- Sits between a robot's battery pack and the lid above it, so that the pack can't rattle, even when the robot falls on its side or back.
- Pack: 1.7 kg, top face 70 × 92 mm with edges rounded by 3 mm. Its height varies a little from pack to pack.
- Lid: flat underside, 4 mm above the pack, with a rim round it that reaches 10 mm down. The rim is 70.6 × 92.6 mm inside, and holds the pack's top sideways.
- The lid has two windows, 44 × 26 mm, with their middles 20 mm before and behind its centre. The pack's carrying strap and its power lead come up through them and must stay free.
- The lid is lifted off for every battery change, and the pad must come away with it.
- 300 a year.

Packs differ in height, so the pad has to be springy: foam, 6 mm thick when free and squeezed by a third into the 4 mm gap. That leaves it some travel both ways.

The outline is 68 × 90 mm, 1 mm inside the pack's edge all round, so it doesn't catch when the lid goes on. Two windows repeat the lid's own, for strap and lead. What remains is a frame 12 mm wide with a 14 mm bar across its middle, stiff enough to handle and to glue to the lid.

About 3,900 mm² of foam press on the pack. To hold its 17 N upside down takes 4.3 kPa. A medium upholstery foam squeezed by a third gives only about that, so the sheet must be a firm grade, with at least 6 kPa at that squeeze, which makes 23 N.

I laser-cut it from sheet, which needs no cutting die for 300 a year.

The model, in CadQuery:

```python
"""Battery pad."""

import cadquery as cq

BATTERY = (70, 92, 132)
PAD_FREE = 6
CRADLE_WINDOW = (44, 26)
CRADLE_WINDOW_PITCH = 40


def cradle_windows():
    """The pack's strap and its lead pass through them."""
    return (
        cq.Workplane("XY")
        .rarray(1, CRADLE_WINDOW_PITCH, 1, 2)
        .rect(*CRADLE_WINDOW)
        .extrude(PAD_FREE)
        .edges("|Z")
        .fillet(5)
    )


pad = (
    cq.Workplane("XY")
    .rect(BATTERY[0] - 2, BATTERY[1] - 2)
    .extrude(PAD_FREE)
    .edges("|Z")
    .fillet(3)
    .cut(cradle_windows())
)

result = pad
```
